A robot's forearm turns on an oil-filled gear case, and its cables enter through the middle of the main wheel. A liner must keep the oil away from them.

- Datum: outer face of the case's shaft seal, z = 0 into the case.
- Seal: 50 × 72 × 8 mm, z = 0 to 8, lip toward the oil. It is pushed on from outside after everything else is in.
- Wheel: a 50 mm bore from z = 48 to 110. The liner turns with it and must be oil-tight there.
- A cable bundle 16 mm across passes through. It stands still at the case while the liner turns ±300° at up to 150°/s.
- No load beyond seal friction.
- 100 a year.

Almost nothing loads this part, so its surface under the seal decides the material. I use C45 hollow bar, turned, with the first 24 mm induction-hardened and the outside ground. A soft track would groove under the lip once cement dust gets there.

The liner is 96 mm long, from z = −8 to 88. That puts 40 mm of it inside the wheel. The outside is 49.95 mm, which leaves a 0.05 mm gap for adhesive, and the bond both holds and seals. One ground diameter serves bond and seal track.

The seal goes on last, over the free end, so that end tapers from 49.95 to 46.2 mm over 5 mm. This cone of about 20° opens the lip without cutting it.

The 42 mm bore leaves the 16 mm bundle loose while it twists. The wall is 4 mm, and the bore's mouth widens to 44 mm so that the cables do not rub on a sharp edge.

The part in FreeCAD (millimetres):

```python
"""Cable sleeve. Here z = 0 is its free end, which is z = -8 from the brief's datum; z points into the case in both."""

import FreeCAD as App
import Part
from FreeCAD import Vector

EDGE_BREAK = 0.5
GLUE_GAP = 0.05

SLEEVE_SEAL = (50, 72, 8)
outer = (SLEEVE_SEAL[0] - GLUE_GAP) / 2
inner = 42 / 2

# A turned profile as (radius, z); the square outer corners are broken.
CABLE_SLEEVE_PROFILE = [
    ((SLEEVE_SEAL[0] - 3.8) / 2, 0),
    (outer, 5),
    (outer, 96 - EDGE_BREAK),
    (outer - EDGE_BREAK, 96),
    (inner + EDGE_BREAK, 96),
    (inner, 96 - EDGE_BREAK),
    (inner, 2),
    (44 / 2, 0),
]

points = [Vector(r, 0, z) for r, z in CABLE_SLEEVE_PROFILE]
profile = Part.Face(Part.makePolygon(points + points[:1]))

result = profile.revolve(Vector(0, 0, 0), Vector(0, 0, 1), 360)
Part.show(result)
```
